This plate rises with the load in a lifting vehicle and carries its turntable; 200 a year. The origin is the lift axis, with y to the rear. Four nuts push up from below at (±100, ±140), each with four M5 threads on a 41 mm circle; their screws end in 27 mm discs that pass through. Guide bushes hang at (±137, 0) with 54 mm flanges and four screws on 43 mm; their posts are 20 mm. The left post's foot is tightened from above, at ±10 and ±35 mm round it.

On top sits a 90 x 210 mm bearing: the inner ring is fixed by twelve M8 on 112 mm, and the outer one turns. A gearmotor hangs at (0, 140), with a 40 mm pilot and four M5 on 52 mm. Its pinion's yoke has dowels at (±47, 140), with an M6 screw from below 15 mm before and behind each. A camera 40 mm square stands in the middle; it comes up from below with a 60 mm ring light on it, and its tray is held by two M4 screws at (0, ±38.5). An M12 sensor for the turntable's zero stands at (0, -150), and a flag for the lift's limit switches hangs from two M4 screws at (-118, 75) and (-102, 75). A 370 x 400 mm skirt surrounds everything. One nut can carry 1,500 N.

The gear and pinion only mesh well if the bearing and the motor keep their distance. The bearing's spigot, the motor's pilot bore and the yoke's dowel holes are therefore machined in one set-up, on a laser-cut blank of 15 mm aluminium.

The bearing's inner ring sits 3 mm deep round a spigot. Under the outer ring the plate is 1 mm lower, so that ring turns free. This leaves 11 mm at the edge of the seat. A nut's 1,500 N acts 104 mm further out, and over a quarter of the seat's edge, 107 mm, the stress is 156,000/(107 x 11²/6) = 72 MPa. That is well inside what 6061-T6 bears.

The 30 mm holes clear the screws' discs, and 24 mm holes clear the posts. Recesses 2 mm deep centre the bush flanges. Four 12 mm holes let a key reach the left post's foot. A 64 mm opening clears the camera, and M4 threads in the edges take the skirt.

CAD program (FreeCAD, mm):

```python
"""Lift plate."""

import math
import FreeCAD as App
import Part
from FreeCAD import Vector

SIDES = (1, -1)  # right, left
PITCH = {3: 0.5, 4: 0.7, 5: 0.8, 6: 1.0, 8: 1.25, 10: 1.5}
TAP_DRILL = {3: 2.5, 4: 3.3, 5: 4.2, 6: 5.0, 8: 6.8}
CLEAR = {3: 3.4, 4: 4.5, 5: 5.5, 6: 6.6, 8: 9.0}
LEAD_IN = 0.5
SLIP = 0.04  # a spigot is this much under its bore
DOWEL_D = 6


def four(x, y):
    """The corners of a rectangle about the origin."""
    return [(x, y), (-x, y), (-x, -y), (x, -y)]


def ring(circle, count, start=0):
    """Points on a bolt circle."""
    return [(circle / 2 * math.cos(math.radians(start + 360 * k / count)), circle / 2 * math.sin(math.radians(start + 360 * k / count))) for k in range(count)]


def about(centres, points):
    """A pattern repeated about each centre."""
    return [(cx + x, cy + y) for cx, cy in centres for x, y in points]


def at(x=0, y=0, z=0, up=(0, 0, 1)):
    """A place: its point and the direction out of its face."""
    return Vector(x, y, z), Vector(*up)


SHELL_T = 1.5
EDGE_DEPTH = 11
SCREWS = four(100, 140)
PLATE_Z, PLATE_T = 205, 15
NUT_SCREWS = ring(41, 4, 45)
RETAINER_ROOM = 30
GUIDES = [(137, 0), (-137, 0)]
GUIDE_ROOM = 24
BALL_BUSH_FLANGE_D = 54
BALL_BUSH_SCREWS = ring(43, 4, 45)
BALL_BUSH_SEAT = 2
PEDESTAL_SCREWS = four(10, 35)
KEY_HOLE = 12
SKIRT_W = 370
SKIRT_L = 400
PLATE_CORNER = 12
SKIRT_SCREWS = four(150, SKIRT_L / 2) + four(SKIRT_W / 2, 40)
SKIRT_SCREW_Z = PLATE_Z + PLATE_T / 2
SLEW_BORE = 90
SLEW_INNER_CIRCLE = 112
SLEW_INNER_SCREWS = ring(SLEW_INNER_CIRCLE, 12, 15)
SLEW_SPIGOT, SLEW_RELIEF, SLEW_RELIEF_DEPTH = 3, (136, 216), 4
MODULE = 2
GEAR_TEETH = 120
PINION_TEETH = 20
TURN_MOTOR = (0, MODULE * (GEAR_TEETH + PINION_TEETH) / 2)
TURN_PILOT = 40
TURN_SCREWS = ring(52, 4, 45)
YOKE_L = 108
YOKE_GAP = 80
YOKE_DOWELS = [(s * (YOKE_L + YOKE_GAP) / 4, 0) for s in SIDES]
YOKE_SCREWS = about(YOKE_DOWELS, [(0, 15), (0, -15)])
ZERO_SENSOR = (0, -150)
SENSOR_HOLE = 12.5
CAMERA_WINDOW = 64
CAMERA_TRAY_SCREWS = [(0, 38.5), (0, -38.5)]
LIMIT_X = -85
LIMIT_Y = 50
LIMIT_GAP = 8
FLAG_X = LIMIT_X - 25
FLAG_Y = LIMIT_Y + LIMIT_GAP + 2
FLAG_SCREWS = [(FLAG_X + e * 8, FLAG_Y + 15) for e in SIDES]


def holes(shape, points, d):
    """Holes straight through a plate."""
    return shape.cut([Part.makeCylinder(d / 2, PLATE_T + 2, Vector(x, y, -1)) for x, y in points])


def blind(shape, places, d, depth):
    """Flat-bottomed holes into the faces at these places."""
    return shape.cut([Part.makeCylinder(d / 2, depth, point, up * -1) for point, up in places])


def tapped(shape, places, size, depth):
    """Blind tapped holes, drilled three pitches deeper than the thread."""
    shape = blind(shape, places, size, depth)
    return blind(shape, places, TAP_DRILL[size], depth + 3 * PITCH[size])


def lead_in(shape, places, d, size=LEAD_IN):
    """Chamfers the mouths of bores."""
    return shape.cut([Part.makeCone(d / 2 + size, d / 2 - size, 2 * size, point, up * -1) for point, up in places])


def level(points, z, up=(0, 0, 1)):
    """Places on a level face."""
    return [at(x, y, z, up) for x, y in points]


LIFT_PLATE_TAPPED = {5: about(GUIDES, BALL_BUSH_SCREWS), 4: CAMERA_TRAY_SCREWS + FLAG_SCREWS}
LIFT_PLATE_CLEAR = {8: SLEW_INNER_SCREWS, 6: about([TURN_MOTOR], YOKE_SCREWS), 5: about(SCREWS, NUT_SCREWS) + about([TURN_MOTOR], TURN_SCREWS)}
LIFT_PLATE_DOWELS = about([TURN_MOTOR], YOKE_DOWELS)
SKIRT_PLACES = [at(x, y, SKIRT_SCREW_Z, (0, math.copysign(1, y), 0) if abs(y) > abs(x) else (math.copysign(1, x), 0, 0)) for x, y in SKIRT_SCREWS]
LIFT_PLATE_EDGE_HOLES = [(point - Vector(0, 0, PLATE_Z) - up * SHELL_T, up) for point, up in SKIRT_PLACES]


def lift_plate_blank():
    width, length = SKIRT_W - 2 * SHELL_T, SKIRT_L - 2 * SHELL_T
    blank = Part.makeBox(width, length, PLATE_T, Vector(-width / 2, -length / 2, 0))
    blank = blank.makeFillet(PLATE_CORNER, [e for e in blank.Edges if e.BoundBox.ZLength > PLATE_T / 2])
    blank = holes(blank, [(0, 0)], CAMERA_WINDOW)
    blank = holes(blank, SCREWS, RETAINER_ROOM)
    return holes(blank, GUIDES, GUIDE_ROOM)


plate = lift_plate_blank()
for inside, depth in ((SLEW_BORE - SLIP, SLEW_SPIGOT), (SLEW_RELIEF[0], SLEW_RELIEF_DEPTH)):  # the inner ring's spigot and seat; room under the outer ring
    base = Vector(0, 0, PLATE_T - depth)
    relief = Part.makeCylinder(SLEW_RELIEF[1] / 2, depth + 1, base)
    relief = relief.cut(Part.makeCylinder(inside / 2, depth + 1, base))
    plate = plate.cut(relief).removeSplitter()

spigot_rim = [
    e for e in plate.Edges
    if isinstance(e.Curve, Part.Circle)
    and abs(e.Curve.Radius - (SLEW_BORE - SLIP) / 2) < 1e-4
    and abs(e.CenterOfMass.z - PLATE_T) < 1e-4
]
plate = plate.makeChamfer(LEAD_IN, spigot_rim)

plate = holes(plate, [TURN_MOTOR], TURN_PILOT)
plate = lead_in(plate, level([TURN_MOTOR], 0, (0, 0, -1)), TURN_PILOT)
plate = blind(plate, level(GUIDES, 0, (0, 0, -1)), BALL_BUSH_FLANGE_D + SLIP, BALL_BUSH_SEAT)
plate = lead_in(plate, level(GUIDES, 0, (0, 0, -1)), BALL_BUSH_FLANGE_D + SLIP)
plate = holes(plate, about(GUIDES[1:], PEDESTAL_SCREWS), KEY_HOLE)
plate = holes(plate, [ZERO_SENSOR], SENSOR_HOLE)
plate = holes(plate, LIFT_PLATE_DOWELS, DOWEL_D)
for size, points in LIFT_PLATE_CLEAR.items():
    plate = holes(plate, points, CLEAR[size])
for size, points in LIFT_PLATE_TAPPED.items():
    plate = holes(plate, points, size)
plate = tapped(plate, LIFT_PLATE_EDGE_HOLES, 4, EDGE_DEPTH)

result = plate.removeSplitter()
Part.show(result)
```
